Design the last gear of a robot cleaner's brush drive. It also carries the driven end of the brush roller, which owners pull off to clean. Datum: the bearing's gear-side face, z toward the gears, in mm.

- Bearing 688, 8 mm bore, from z = −5 to 0; its inner ring is 10.6 across.
- The case's opening is 12 across up to z = 2.
- Driven by an acetal pinion, 12 teeth, module 0.5, 20°, shift +0.3, 12.5 away, from z = 2.3 to 7.2. Step 12 : 38.
- The pinion's flange covers the gear from z = 7.2.
- The roller's end is at z = −6.2, with a 5.25 mm square socket 7 deep. It can slide only 4.1 away before it must drop out.
- Torque 0.05 N·m, 0.15 at peak; 1,000 rpm.
- 60,000 robots a year, one in each.

One moulding does three jobs: gear, shaft and coupling. PA6 is tough, and wears well against the acetal pinion.

The 38 teeth are 4.5 mm wide, from z = 2.3 to 6.8, clear of the flange. Their shift of −0.3 keeps the centres. At peak they see 0.15 N·m / 9.5 mm = 16 N, or 16 / (4.5 × 0.5 × 0.35) = 20 MPa.

A 10 mm collar passes the case's opening and rests on the inner ring alone. The 8.04 mm journal is a light press fit in the bearing.

A 5 mm square ends at z = −10. It enters the socket by 3.8 mm, less than the 4.1 mm that the roller can slide. Twisted at peak it sees 150 / (0.208 × 5³) = 6 MPa. The wheel is cored to a 2 mm web, and a 3.6 mm hole cores the shaft but stops short of the square.

The model, in CadQuery:

```python
"""Roller gear."""

import math
import cadquery as cq

DRAFT = 0.6
STAGES = [(0.5, 11, 28), (0.5, 12, 38), (0.6, 12, 40), (0.7, 12, 36)]
SHIFT, BACKLASH = 0.3, 0.07
WIDE = 4.5
GEAR_SEAT = 2.3
SQUARE = 5
ROLLER_X = 8
CORE_ENDS = (-73, 70.5)
DRIVE_X = -71.2


def polar(r, angle):
    return r * math.cos(math.radians(angle)), r * math.sin(math.radians(angle))


def teeth(module, count, shift):
    """Involute spur teeth, 20 degrees, with one tooth on +x."""
    pitch, pressure = module * count / 2, math.radians(20)
    base, tip, root = pitch * math.cos(pressure), pitch + module * (0.95 + shift), pitch - module * (1.25 - shift)
    middle = (max(base, root) + tip) / 2

    def involute(r):
        a = math.acos(min(1, base / r))
        return math.tan(a) - a

    def flank(r, k, side):
        half = (math.pi / 2 + 2 * shift * math.tan(pressure) - BACKLASH / module) / count + involute(pitch) - involute(r)
        return polar(r, 360 * k / count + side * math.degrees(half))

    outline = cq.Workplane("XY", origin=(0, 0, GEAR_SEAT)).moveTo(*flank(root, 0, -1))
    for k in range(count):
        if k:
            outline = outline.lineTo(*flank(root, k, -1))
        outline = (
            outline.threePointArc(flank(middle, k, -1), flank(tip, k, -1))
            .lineTo(*flank(tip, k, 1))
            .threePointArc(flank(middle, k, 1), flank(root, k, 1))
        )
    return outline.close()


face = ROLLER_X + CORE_ENDS[0] - DRIVE_X
module, _, count = STAGES[1]
square = cq.Sketch().rect(SQUARE, SQUARE).vertices().fillet(0.5)

gear = teeth(module, count, -SHIFT).extrude(WIDE)

# Cores the wheel out to a web between hub and rim.
gear = (
    gear.faces(">Z").workplane(origin=(0, 0, 0))
    .circle(module * (count / 2 - 1.55) - 1.3).circle(4)
    .cutBlind(-(GEAR_SEAT + WIDE - (GEAR_SEAT + 2)))
)

gear = (
    gear.faces("<Z").workplane(origin=(0, 0, 0)).circle(5).extrude(GEAR_SEAT)
    .faces("<Z").workplane(origin=(0, 0, 0)).circle(4.02).extrude(face - 0.3)
    .faces("<Z").workplane(origin=(0, 0, 0)).placeSketch(square).extrude(0.3 + 3.8, taper=DRAFT)
    .faces("<Z").edges().chamfer(0.4)
)

gear = (
    gear.faces(">Z").workplane(origin=(0, 0, 0))
    .circle(3.6 / 2)
    .cutBlind(-(GEAR_SEAT + WIDE - (1.5 - face)), taper=DRAFT)
)

result = gear
```
